Datum: the robot's vertical axis and the top of its base plate.

- Holds one of two points of a removable curved service door, which is screwed on from outside.
- Base plate: 240 mm radius, 5 mm thick, with M4 threads on one radial line at 230 and 217 mm from the axis.
- Door: its inner face is 245.3 mm from the axis at 48 mm height, where it has a 4.5 mm hole for an M4 screw, and 245.2 mm at 58 mm height. The hole lies on the same radial line.
- A skirt stands inside the door's foot, at 245.4 mm radius.
- Load: a technician pulling at the door puts 40 N outward on the hole.
- Opened for every electrical repair. Dry, with occasional damp.
- 2,000 a year.

The door must seat without being drawn out of shape, so the bracket's upright stands at 245 mm radius, 0.3 mm behind it. That flat face sits inside a curve, and this limits its width. At 14 mm wide its edges reach 245.1 mm and clear the door; at 30 mm they would reach 245.5 mm and push it out.

So narrow a foot can't take two screws side by side. It runs 36 mm inward instead, with two 4.5 mm holes in line, which also stop it from turning.

It is an angle of 3 mm DC01, laser cut, bent once and zinc plated. The hole at 48 mm height is tapped M4, about four turns, so the door needs no loose nut. With 40 N there, the bend sees 40 × 45 / 21 = 86 MPa, below the steel's yield. The upright ends at 58 mm.

CAD program (CadQuery, mm):

```python
"""Door bracket. The origin lies on top of the base plate, 245 mm from the robot's axis; +Y points at that axis, and Z up."""

import cadquery as cq

BRACKET_T = 3.0
BRACKET_H = 58.0
BRACKET_HOLE = 48.0
DOOR_BRACKET_W = 14.0
DOOR_FOOT = 36.0
DOOR_FEET = [(0.0, 15.0), (0.0, 28.0)]


def angle(width, high, foot, holes):
    """A steel angle: its upright's outer face on y = 0, its foot toward +Y."""
    t = BRACKET_T
    part = (
        cq.Workplane("YZ")
        .moveTo(0, high)
        .lineTo(0, 2 * t)
        .tangentArcPoint((2 * t, 0), relative=False)
        .lineTo(foot, 0)
        .lineTo(foot, t)
        .lineTo(2 * t, t)
        .tangentArcPoint((t, 2 * t), relative=False)
        .lineTo(t, high)
        .close()
        .extrude(width / 2, both=True)
        .edges("(>Z and |Y) or (>Y and |Z)")
        .fillet(3)
    )
    return part.cut(cq.Workplane("XY").pushPoints(holes).circle(4.5 / 2).extrude(t))


part = angle(DOOR_BRACKET_W, BRACKET_H, DOOR_FOOT, DOOR_FEET)
result = part.cut(
    cq.Workplane("XZ").center(0, BRACKET_HOLE).circle(4 / 2).extrude(-BRACKET_T)
)
```
